We need the float for a steam autoclave's vent. Rising steam lifts it until its EPDM O-ring, 4 × 2.5 mm, seals the vent from below. Raised, it also blocks the lid lock, so it may drop only when the chamber is below 0.01 bar.

Heights count from the top of the vent body:

- The stainless body has a 7 mm bore, 14.7 mm long, with a slot 6 mm wide and 2 mm deep across its top. Steam must flow past the resting float.
- The lock's hook moves 6 mm sideways. Its near side passes 0.8 mm beside the bore's axis. Locked, its end face is 5.55 mm short of the axis; unlocked, 0.5 mm past it. The hook's underside is at 2.6 mm and the arm carrying it at 5.6 mm. The resting float must lie under the hook, and the raised one must stand in its way.

It works in steam at up to 140 °C and 4.1 bar, eight cycles a day. Plan for 2,000 a year.

Weight decides the material. The float has about 0.66 cm³, so in aluminium with its O-ring it weighs 1.9 g. On the 7 mm bore it drops at 0.019 N / 38.5 mm² = 0.005 bar. In steel it would drop at about 0.014 bar, above the limit. It is turned from 6061 and left bare; wear in the steel bore is to be tested.

The head is 9.5 mm across and 2 mm thick. Resting, it passes 0.6 mm under the hook. Lifted 3 mm, it overlaps the hook by its full 2 mm and still clears the arm by 0.6 mm. Locked, the hook's face stands 0.9 mm from it.

The stem is 6.8 mm, for 0.2 mm of play. Two flats, 3.6 mm apart, leave about 15 mm² for steam and reach below the bore, so steam can enter.

The O-ring's groove is centred 18.6 mm below the head, which gives the 3 mm lift. The stem drops in from above, and the ring is stretched on afterwards.

CAD program (build123d, mm):

```python
"""Float. Here z = 0 lies 3.2 mm below the top of the vent body."""

from build123d import *

CUT = Mode.SUBTRACT
STUD_L = 11.5
VALVE_TOP = 3.2
FLOAT_D = 6.8
FLOAT_AF = 3.6
FLOAT_HEAD = 9.5
FLOAT_LIFT = 3
FLOAT_RING = (4, 2.5)
FLOAT_TOP, FLOAT_SEAL = VALVE_TOP + 2, -STUD_L - FLOAT_LIFT - 0.9
FLOAT_GROOVE = FLOAT_SEAL - FLOAT_RING[1] / 2, FLOAT_SEAL + FLOAT_RING[1] / 2
FLOAT_FLATS = FLOAT_GROOVE[1] + 0.8, VALVE_TOP
FLOAT = [(FLOAT_D - 1, FLOAT_GROOVE[0] - 2), (FLOAT_D, FLOAT_GROOVE[0] - 1.5), (FLOAT_D, FLOAT_GROOVE[0]), (FLOAT_RING[0], FLOAT_GROOVE[0]), (FLOAT_RING[0], FLOAT_GROOVE[1]),
         (FLOAT_D, FLOAT_GROOVE[1]), (FLOAT_D, VALVE_TOP), (FLOAT_HEAD, VALVE_TOP), (FLOAT_HEAD, FLOAT_TOP)]


def revolved(profile):
    with BuildPart() as p:
        with BuildSketch(Plane.XZ):
            Polygon((0, profile[0][1]), *[(d / 2, z) for i, (d, z) in enumerate(profile) if d and (d, z) != profile[i - 1]], (0, profile[-1][1]), align=None)
        revolve(axis=Axis.Z)
    return p.part


def slab(x0, x1, y0, y1, z0, z1):
    return Solid.make_box(x1 - x0, y1 - y0, z1 - z0, Plane((x0, y0, z0)))


with BuildPart() as p:
    add(revolved(FLOAT))
    with PolarLocations(FLOAT_AF / 2, 2, 90):
        add(slab(0, FLOAT_D, -FLOAT_D, FLOAT_D, *FLOAT_FLATS), mode=CUT)

result = p.part
```
